A humanoid's shin swings from -5 to 140° about this shaft. The shin's hub, 19.5 mm wide, sits in the middle with a tight 19.95 mm bore; an 8.5 mm slot for the leg's drive link, open behind, parts it into two cheeks of 5.5 mm and bares the shaft between them; on each side follow a 1.5 mm shim and a tapered roller bearing 20 x 37 x 12 whose outer ring is in the thigh, so the stack measures 46.5 mm over the bearings' inner rings, and the knee's covers leave 14 mm beyond each end. The leg's drive link and the robot's weight together put up to 7.6 kN across the hub; the inner rings must stay clamped so that the bearings keep their preload, the shaft goes in from one side after the leg is joined, and 1,000 are needed a year.

Each bearing carries 3.8 kN at 17.25 mm from the hub's middle. Even if the whole load acted at that middle, the bending would be 3.8 × 17.25 = 66 N m, or 83 MPa in a 20 mm shaft. Blackened 42CrMo4, turned from bar, has ample reserve.

The shaft goes in last and from one side, so it has a head at one end only: 25 mm across and 3 thick, against the outer bearing's inner ring. The other end takes an M5 screw with a washer. The shank is 46.3 mm long, 0.2 short of the stack, so the washer presses on the bearing ring and not on the shaft. The screw clamps only its own end, though: the press in the hub's two cheeks, about 100 MPa on 690 mm², holds the shaft with some 8 kN at a friction of 0.12, as much as an M5 screw pulls. So the shaft is first pressed home, with the far bearing's inner ring propped, until its head bears hard on the near one; then the screw is tightened, and rings, shims and hub are one column.

At 20.01 mm the shank has 0.06 mm of press in the hub, so shaft and shin turn as one. The threaded hole ends 0.5 mm before the hub's face, where the bending rises, and leaves that section solid.

The part in CadQuery (millimetres):

```python
"""Knee shaft."""

import cadquery as cq

SNUG = 0.01
EDGE = 0.3

INNER_X = (109, 116)
OUTER_X = (138.5, 146.5)
KNEE_BEARING_X = (INNER_X[0] - 3, OUTER_X[0] - 1)
KNEE_BEARING = (20, 37, 12, 9)  # tapered roller bearing 32904: bore, outside, width, width of the cup
CONE_PROUD = KNEE_BEARING[2] - KNEE_BEARING[3]
KNEE_ENDS = (KNEE_BEARING_X[0] - CONE_PROUD, OUTER_X[1] + CONE_PROUD)
KNEE_SPAN = KNEE_ENDS[1] - KNEE_ENDS[0]
KNEE_SCREW_M = 5

head = cq.Workplane("XY").circle(25 / 2).extrude(3).faces("|Z").edges().chamfer(EDGE)

shaft = (
    cq.Workplane("XY")
    .circle((20 + SNUG) / 2)
    .extrude(0.2 - KNEE_SPAN)
    .faces("<Z")
    .edges()
    .chamfer(EDGE)
)

screw_hole = cq.Workplane("XY", origin=(0, 0, -KNEE_SPAN)).circle(KNEE_SCREW_M / 2).extrude(13)

result = head.union(shaft).cut(screw_hole)
```
